Twelve coils of a servo motor, each wound on a tooth of its own, need an iron core 40.6 mm long. You design its sheet.

The rotor inside has ten poles, measures 30.3 mm over its band and turns at up to 5,000 rpm. The aluminium housing outside is bored to 56.00 mm and shrunk on hot; it must still grip at 100 °C, where it has outgrown the core by 0.05 mm. A 2 mm pin through the housing, on the +X axis, keys the core; its inner end lies at radius 27.

Each coil has 51 turns of 0.5 mm wire over a 0.2 mm slot liner. A needle 1.2 mm wide lays the wire through the slot's mouth, from the bore. Peak torque is 3.82 N m.

We build 30,000 motors a year.

Ten poles at 5,000 rpm reverse the field at 417 Hz, so thin, low-loss sheet is needed: M270-35A, 0.35 mm, 116 to a stack. Millions of sheets justify a progressive die.

The bore is 31.2 mm, which leaves 0.45 mm round the rotor's band. The outside is 56.08 mm: 0.08 mm of grip cold and about 0.03 mm hot.

The teeth have parallel flanks 4.2 mm apart, so each coil is wound on a straight former and the iron section stays even. The width is a compromise between flux and copper. The yoke is 2.8 mm deep behind the middle of a slot.

The slot's mouth is 1.8 mm wide, 0.3 mm more than the needle on each side. Slot corners are rounded to 0.4 mm, for the die and for the liner's folds.

The pin's groove is 2.2 mm wide with its floor at radius 27. It lies behind a tooth, where the yoke has iron to spare.

The part in CadQuery (millimetres):

```python
"""Stator lamination."""

import math
import cadquery as cq

DIE_R = 0.2
HOUSING_BORE = 56
SHEET = 0.35
SHRINK_GRIP = 0.08
STATOR_BORE = 31.2
TEETH = 12
TOOTH_PITCH = 360 / TEETH
TOOTH_W, TOOTH_TIP, SLOT_FLOOR = 4.2, 16.4, 25.2  # tip: along the tooth, floor: along the slot, from the axis
SLOT_OPENING, SLOT_R = 1.8, 0.4
PIN_GROOVE_W = 2.2
PIN_GROOVE_FLOOR = 27


def polar(r, degrees):
    return r * math.cos(math.radians(degrees)), r * math.sin(math.radians(degrees))


def on_tooth(u, v, degrees):
    """The point u along and v across the tooth that stands at that angle."""
    (a, b), (c, d) = polar(u, degrees), polar(v, degrees + 90)
    return a + c, b + d


def slot_outline(inset=0.0):
    """The corners of the slot that lies on +X, from one tooth's shoulder round to the other's."""
    half, flank = TOOTH_PITCH / 2, TOOTH_W / 2 + inset
    c, s = polar(1, half)
    corners = [on_tooth(u, -flank, half) for u in (TOOTH_TIP + inset, (SLOT_FLOOR - inset - flank * s) / c)]
    return [*corners, *[(x, -y) for x, y in corners[::-1]]]


def slot_mouth():
    """Where a tooth's shoulder meets the slot's opening."""
    c, s = polar(1, TOOTH_PITCH / 2)
    return (TOOTH_TIP - SLOT_OPENING / 2 * s) / c, SLOT_OPENING / 2


x, y = slot_mouth()
slot = (
    cq.Workplane("XY")
    .polyline([(STATOR_BORE / 2 - 1, y), (x, y), *slot_outline(), (x, -y), (STATOR_BORE / 2 - 1, -y)])
    .close()
    .extrude(SHEET)
    .edges("|Z")
    .filter(lambda e: abs(e.Center().y) > SLOT_OPENING)
    .fillet(SLOT_R)
)

# for the pin that keys the stack to the housing
pin_groove = (
    cq.Workplane("XY")
    .box(PIN_GROOVE_W, PIN_GROOVE_W, SHEET, centered=(False, True, False))
    .edges("|Z")
    .fillet(DIE_R)
    .translate((PIN_GROOVE_FLOOR, 0, 0))
)

lamination = (
    cq.Workplane("XY")
    .circle((HOUSING_BORE + SHRINK_GRIP) / 2)
    .circle(STATOR_BORE / 2)
    .extrude(SHEET)
    .polarArray(0, TOOTH_PITCH / 2, 360, TEETH)
    .eachpoint(lambda loc: slot.val().moved(loc), combine="cut")
    .cut(pin_groove)
)

result = lamination
```
